Behind two plug-in coolant pumps we need a wall that ends their bays and carries their electrical sockets. Datum: midway between the pumps, at the underside of the case, whose floor is 2 mm thick. The lid lies at 183 mm, and 136 mm is free to each side.

The pumps' centres are 70 mm left and right. Through the wall pass, for each pump, a coupling 50 mm across at 62 mm height and a strainer 56 mm across at 146 mm. They slide through as the pump is changed and must not catch. Each power socket has an M20 thread, sits 33 mm to the left of its pump's centre at 104 mm, and is held by a lock nut. A fill hose, 15 mm across, crosses on the datum line at 32 mm, in a grommet made for 2 mm sheet and a 22 mm hole.

Steel channels that guide the pumps end on the front of the wall and may pull on it with 1 kN. 1,000 a year.

The grommet suits 2 mm sheet, and that is enough here, since the load comes in along the channels' welded edges. So the wall is one flat piece of 2 mm DC01, laser cut and welded to floor and channels. No folds are needed.

It measures 264 x 180.5 mm. It stands on the floor, ends 0.5 mm under the lid and keeps 4 mm free at each side.

All four coolant openings are 62 mm. That gives the strainer 3 mm all round and the smaller coupling 6 mm, so a pump that sits a little askew in its guides still passes. Between the two openings of a pump 22 mm of sheet remains.

The power sockets get 20.5 mm holes, with 12 mm of metal to the nearest opening, and the hose its 22 mm hole.

The model, in FreeCAD:

```python
"""Pump bulkhead. x runs to the rear, y to the left and z up from the underside of the case.
The datum midway between the pumps lies at y = -114."""

import FreeCAD as App
import Part
from FreeCAD import Vector
from math import cos, radians, sin

SIDES = (-1, 1)
SKIN = 2
DECK = 97
RUNNER = (40, 50, 3)
GLIDE = (30, 3)
BEND_R = 75
BEND_Z = {-1: 296, 1: 344}
BEND_TILT = {-1: 0, 1: 40}
BEND_RUN, BEND_RISE = [{s: BEND_R * part(radians(BEND_TILT[s])) for s in SIDES} for part in (cos, sin)]
MANIFOLD_Y = 235
SECONDARY = [(s * (MANIFOLD_Y - 2 * BEND_RUN[s]), BEND_Z[s] - BEND_RISE[s]) for s in SIDES]
PRIMARY = [(110, 200), (210, 200)]
CDU_Z = DECK + RUNNER[1] + GLIDE[1]
CDU_WALL_H = 183
CDU_PORTS = [(y, z - CDU_Z) for y, z in SECONDARY + PRIMARY]
PUMP_Z = 94
PUMP_PITCH = 140
DRAWER_Y = -114
PUMP_Y = [DRAWER_Y + s * PUMP_PITCH / 2 for s in SIDES]
INLET_Z = 62
OUTLET_Z = CDU_PORTS[0][1]
POWER_PLUG = (33, 10)
POWER_HOLE = 20.5
BULKHEAD_W = 264
BULKHEAD_PASS = 62
FILL_PORT = (DRAWER_Y, 32)
FILL_HOLE = 22

POWER_SOCKETS = [(y + POWER_PLUG[0], PUMP_Z + POWER_PLUG[1]) for y in PUMP_Y]


def hole(y, z, diameter):
    return Part.makeCylinder(diameter / 2, SKIN + 2, Vector(-1, y, z), Vector(1, 0, 0))


plate = Part.makeBox(
    SKIN, BULKHEAD_W, CDU_WALL_H - SKIN - 0.5, Vector(0, DRAWER_Y - BULKHEAD_W / 2, SKIN)
)
plate = plate.makeFillet(3, [e for e in plate.Edges if e.BoundBox.XLength > SKIN / 2])

holes = [hole(y, z, BULKHEAD_PASS) for y in PUMP_Y for z in (INLET_Z, OUTLET_Z)]
holes += [hole(y, z, POWER_HOLE) for y, z in POWER_SOCKETS]
holes.append(hole(*FILL_PORT, FILL_HOLE))

result = plate.cut(holes)
Part.show(result)
```
